At each lower corner of a floor vehicle a signal lamp shines round the bend. This part holds its lens and its light board; 240 a year. Measure from the centre of the corner's radius, z from the floor.

The vehicle's skin has a radius of 90 here and runs on straight along both sides; the skirts begin 30 back from the centre. The lens is a strip 3 thick and 24 high, bent to an outer radius of 90 over the whole quarter turn, middle at z 66, glued in flush. The board is 90 x 26 x 1.6, stands across the corner's diagonal at z 66 with its LEDs outward, and has two 2.9 tapping screws 76 apart, driven from behind, where its lead also leaves.

A bumper above has its underside at z 92. Two 4.2 x 16 tapping screws come down through it at (75, 7) and (7, 75). Keep 30 off the floor. Expect kicks and damp.

The lens seat opens outward, the board's posts face inward and the screws come from above. A mould for that needs slides, which 240 pieces do not pay for, so I print it in PA12 powder and paint it. PA12 is tough enough for kicks, and tapping screws hold in it directly.

The shell is a 5 mm wall from z 30 to 92, following the corner and ending 29 back, which leaves a 1 mm seam to the skirts. A 3 mm recess takes the lens flush. The window behind it is 18 high, so a ledge of about 3 above and below carries the glue.

A partial roof, 4 thick, lies under the bumper and leaves the back open for the board and a screwdriver. Two bosses 16 deep take the bumper's screws. The board's posts stand 52 out on the diagonal, so its light spreads over 35 mm before the lens.

The part in CadQuery (millimetres):

```python
"""Lamp housing."""

from math import sqrt
import cadquery as cq

SIDES = (-1, 1)
BASE_LOW = 30
CORNER_R = 90
CORNER_BACK = 29
BUMPER_LOW = 92
LENS_Z = 66
LENS_H = 24
LENS_T = 3
LAMP_R, LAMP_POST, LAMP_SCREW = 52, 38, (58, 48)  # along and across the corner's diagonal


def level(z):
    """Workplane with (x, y), facing up."""
    return cq.Workplane("XY", origin=(0, 0, z))


def diagonal(r):
    """Workplane with (across, z) on a corner's diagonal, facing outward."""
    return cq.Workplane(cq.Plane(origin=(r / sqrt(2), r / sqrt(2), 0), xDir=(-1, 1, 0), normal=(1, 1, 0)))


def on_diagonal(r, across):
    return (r - across) / sqrt(2), (r + across) / sqrt(2)


LAMP_SCREWS = [on_diagonal(LAMP_SCREW[0], s * LAMP_SCREW[1]) for s in SIDES]


def make_lamp_housing():
    inner = CORNER_R - 5
    wall = (
        level(BASE_LOW)
        .moveTo(CORNER_R, -CORNER_BACK)
        .lineTo(CORNER_R, 0)
        .threePointArc(on_diagonal(CORNER_R, 0), (0, CORNER_R))
        .lineTo(-CORNER_BACK, CORNER_R)
        .lineTo(-CORNER_BACK, inner)
        .lineTo(0, inner)
        .threePointArc(on_diagonal(inner, 0), (inner, 0))
        .lineTo(inner, -CORNER_BACK)
        .close()
        .extrude(BUMPER_LOW - BASE_LOW)
    )

    rim = CORNER_R - 1
    rim_end = LAMP_R * sqrt(2) - rim
    plate = (
        level(BUMPER_LOW)
        .moveTo(rim, rim_end)
        .lineTo(rim, 0)
        .threePointArc(on_diagonal(rim, 0), (0, rim))
        .lineTo(rim_end, rim)
        .close()
        .extrude(-4)
    )

    # posts for the light board
    post_low, post_high = LENS_Z - 5, BUMPER_LOW - 2
    posts = (
        diagonal(LAMP_R)
        .pushPoints([(s * LAMP_POST, (post_low + post_high) / 2) for s in SIDES])
        .rect(9, post_high - post_low)
        .pushPoints([(s * LAMP_POST, LENS_Z) for s in SIDES])
        .circle(2.3 / 2)
        .extrude(11)
    )

    lens = (
        cq.Workplane("XZ")
        .moveTo(CORNER_R + (1 - LENS_T) / 2, LENS_Z)
        .rect(LENS_T + 1, LENS_H + 2 * 0.2)
        .revolve(90, (0, 0, 0), (0, 1, 0))
    )
    window = (
        cq.Workplane("XZ")
        .moveTo(CORNER_R - 3, LENS_Z)
        .rect(6, LENS_H - 2 * 3)
        .revolve(84, (0, 0, 0), (0, 1, 0))
        .rotate((0, 0, 0), (0, 0, 1), 3)
    )

    bosses = level(BUMPER_LOW - 16).pushPoints(LAMP_SCREWS).circle(10 / 2).extrude(16)
    holes = level(BUMPER_LOW).pushPoints(LAMP_SCREWS).circle(3.3 / 2).extrude(-16)

    return wall.union(plate).union(posts).cut(lens).cut(window).union(bosses).cut(holes)


result = make_lamp_housing()
```
